This small fitting joins a tracking lamp's globe to its post and lets the wires out. We use 20 a year, outside the hull in splashing pool water.

Measure from the post's shoulder, z = 0. The post is 5 mm across and ends in an M3 stud 5.5 mm long, its first 1.5 mm relieved. The globe is 20 mm in diameter, with its centre at z = 20. It has a flat 12 mm across at z = 12, and below that a neck 8.9 mm across and 3.5 mm long. Two lamp legs end at z = 11, inside the neck's 6 mm bore, and join two thin wires there, which leave sideways in a rubber sleeve 3 mm across. The joint gets filled with clear epoxy. A knock of 30 N at the globe's centre must not loosen anything. Keep it small, so that it hides little of the light.

Globe, wires and stud all meet in 12 mm of height, so I stack them. The lower 6 mm holds the M3 thread, where the stud ends 0.5 mm short of the top and has 4 mm of thread engaged. The upper 6 mm is a 9 mm cup: the neck fills 3.5 mm of it, and the remaining 2.5 mm is room for the wires to turn sideways and for the epoxy. The thread opens into the cup, so a greased M3 screw stands in it, flush with the cup's floor, until the epoxy has set.

The sleeve's 3 mm side hole is centred at z = 7.7, just above the cup's floor. It is drilled in a jig after turning.

The body is 14 mm across, which leaves 2.5 mm of wall round the cup and a rim for the globe's flat. A 2.5 mm taper below slims it and still leaves a 9 mm face over the post's shoulder. The knock brings 0.6 N·m to that shoulder, or some 240 N of pull on the stud, so the base is screwed down tight, with thread locker on the degreased thread. Turned 6061-T6, anodised dark blue, stands the splashing.

CAD program (build123d, mm):

```python
"""Marker base."""

from build123d import *

EDGE = 0.5  # chamfer round the top rim
BASE_D, BASE_H, BASE_TAPER = 14, 12, 2.5
LEAD_HOLE = 3
LEAD_HOLE_Z = 7.7
NECK_D = 9
CUP_DEEP = 6
M3 = 3
UP = (Align.CENTER, Align.CENTER, Align.MIN)

with BuildPart() as base:
    Cylinder(BASE_D / 2, BASE_H, align=UP)
    chamfer(base.edges().group_by(Axis.Z)[0], BASE_TAPER)
    chamfer(base.edges().group_by(Axis.Z)[-1], EDGE)
    with Locations((0, 0, BASE_H)):
        CounterBoreHole(M3 / 2, NECK_D / 2, CUP_DEEP, BASE_H)  # the cup is potted round the lamp's leads
    with Locations(Pos(0, 0, LEAD_HOLE_Z) * Rot(0, 90, 0)):
        Cylinder(LEAD_HOLE / 2, BASE_D, align=UP, mode=Mode.SUBTRACT)

result = base.part
```
